Each leg of a motion platform ends in a universal joint. This is the leg's half of it; 144 are needed a year. Datum: the joint's centre, z toward the leg.

- It holds two drawn needle cups, 28 mm outside and 16 mm long, on one cross axis. Each starts 30.2 mm from the centre.
- The joint's cross measures 59.92 mm over its thrust washers and must slip in between.
- The leg is bolted on at z = 70 by four M8 screws on an 80 mm circle, the first in line with the cups. It centres either with a 64.85 mm spigot, 4 mm high, or with a bearing ring 65 mm across and 10 mm wide, which must stand 0.15 mm proud to be clamped. A 49 mm screw head, 8 mm high, stands beyond that ring.
- A rubber cuff for 95 mm is clamped round it between z = 57 and 66.
- Load 14.6 kN, push or pull. The joint tilts 45°.

A drawn cup takes its roundness from its seat, so the seats must be stiff and line-bored. I use 42CrMo4, turned to 95 mm and then milled into a fork.

The two ears stand 60 mm apart and have a 20 mm radius round bores of 27.96 mm, which leaves 6 mm of steel round each cup. Under pull an ear carries 7.3 kN on about 2 × 6 × 14 = 168 mm², or 43 MPa. Fillets of 8.5 mm lead into a ring 22 mm thick.

One ring serves both kinds of leg end. Its 65 mm pilot is 9.85 mm deep, so the 10 mm bearing ring stands proud by 0.15 mm. The 58 mm bore behind it forms the shoulder and clears the 49 mm screw head. The M8 threads are 15 mm deep and blind.

Small ramps at the ears' tips guide the cross and its washers in. Zinc plating protects the steel. The cups' two bores and the 65 mm pilot are masked and stay bare, since 8 µm of zinc on their walls would close them by 16 µm and pinch the needles and the bearing ring.

CAD program (build123d, mm):

```python
"""Yoke. The origin is the joint's centre, but z points away from the leg, which is bolted on at z = -70."""

from math import hypot, radians, tan
from build123d import *

EDGE = 0.5  # lead-in chamfer
METRIC = {3: (0.5, 2.5, 3.4, 6.5, 5.5, 2.5), 4: (0.7, 3.3, 4.5, 8, 7, 3), 5: (0.8, 4.2, 5.5, 10, 8.5, 4), 6: (1, 5, 6.6, 11, 10, 5), 8: (1.25, 6.8, 9, 14, 13, 6), 10: (1.5, 8.5, 11, 17, 16, 8), 12: (1.75, 10.2, 13.5, 20, 18, 10)}
PITCH, CORE, CLEAR, CBORE, HEAD, HEX = ({d: row[k] for d, row in METRIC.items()} for k in range(6))
RUNOUT = 3  # pitches of drilled hole below a blind thread
YOKE_D, YOKE_H, YOKE_RING, YOKE_BORE, YOKE_PILOT, YOKE_PILOT_L = 95, 70, 22, 58, 65, 9.85
YOKE_PCD = 80
YOKE_TAP = 15
EAR_IN, EAR_R, EAR_ROOT, EAR_LEAD_IN, EAR_RAMP, EAR_RAMP_ANGLE = 30, 20, 8.5, 2.5, 3, 30  # the ramps lead the cross in between the ears
CUP_D = 28
CUP_SEAT = CUP_D - 0.04
YOKE_TURNED = ([(YOKE_D, -YOKE_H, 1), (YOKE_D, EAR_R)],
               [(YOKE_PILOT, -YOKE_H, EDGE), (YOKE_PILOT, YOKE_PILOT_L - YOKE_H), (YOKE_BORE, YOKE_PILOT_L - YOKE_H), (YOKE_BORE, EAR_R)])
UP = (Align.CENTER, Align.CENTER, Align.MIN)
FLIP = Rot(180, 0, 0)


def contour(outside, inside):
    """The corners (radius, height) of a turned section, with its chamfers."""
    ring = [(p[0] / 2, p[1], p[2] if len(p) > 2 else 0) for p in [*outside, *inside[::-1]]]
    points = []
    for before, (r, z, bevel), after in zip([ring[-1], *ring], ring, [*ring[1:], ring[0]]):
        for a, b, _ in (before, after) if bevel else (before,):
            part = bevel / hypot(a - r, b - z)
            points.append((r + (a - r) * part, z + (b - z) * part))
    return points


def half_section(outside, inside):
    with BuildSketch(Plane.XZ) as section:
        Polygon(*contour(outside, inside), align=None)
    return section.sketch


def tapped(d, depth, drilled=None):
    """A thread of that depth, in a hole that is drilled deeper."""
    CounterBoreHole(CORE[d] / 2, d / 2, depth, drilled or depth + RUNOUT * PITCH[d])


def turned(x, y, angle):
    v = Vector(x, y).rotate(Axis.Z, angle)
    return v.X, v.Y


def circle_of(diameter, count, start=0):
    return [turned(diameter / 2, 0, start + 360 * k / count) for k in range(count)]


YOKE_HOLES = circle_of(YOKE_PCD, 4)
ARMS = [Rot(0, 90, 0), Rot(0, -90, 0), Rot(-90, 0, 0), Rot(90, 0, 0)]  # z along each arm of a cross; a yoke takes the first two


def fork():
    """A ring and two bored ears."""
    root = YOKE_RING - YOKE_H
    with BuildPart() as yoke:
        revolve(half_section(*YOKE_TURNED), Axis.Z)
        with BuildSketch(Plane.YZ) as side:  # an ear on its ring
            Circle(EAR_R)
            Rectangle(2 * EAR_R, -root, align=(Align.CENTER, Align.MAX))
            with Locations((0, root)):
                Rectangle(2 * YOKE_D, YOKE_RING, align=(Align.CENTER, Align.MAX))
            fillet([v for v in side.vertices() if abs(abs(v.X) - EAR_R) < 0.01 and abs(v.Y - root) < 0.01], EAR_ROOT)
        extrude(amount=YOKE_D, both=True, mode=Mode.INTERSECT)
        with Locations((0, 0, root)):
            Box(2 * EAR_IN, YOKE_D, YOKE_H + EAR_R, align=UP, mode=Mode.SUBTRACT)
        with BuildSketch(Plane.XZ), Locations((0, EAR_R - EAR_RAMP)):
            Trapezoid(2 * (EAR_IN + EAR_RAMP * tan(radians(EAR_RAMP_ANGLE))), EAR_RAMP, 90 + EAR_RAMP_ANGLE, align=(Align.CENTER, Align.MIN))
        extrude(amount=EAR_R, both=True, mode=Mode.SUBTRACT)
        with Locations(*ARMS[:2]), Locations((0, 0, YOKE_D / 2)):
            CounterSinkHole(CUP_SEAT / 2, CUP_SEAT / 2 + EAR_LEAD_IN, YOKE_D / 2 - EAR_IN + 1, 90)
    return yoke.part


with BuildPart() as yoke:
    add(fork())
    with Locations(*[Pos(x, y, -YOKE_H) * FLIP for x, y in YOKE_HOLES]):
        tapped(8, YOKE_TAP)

result = yoke.part
```
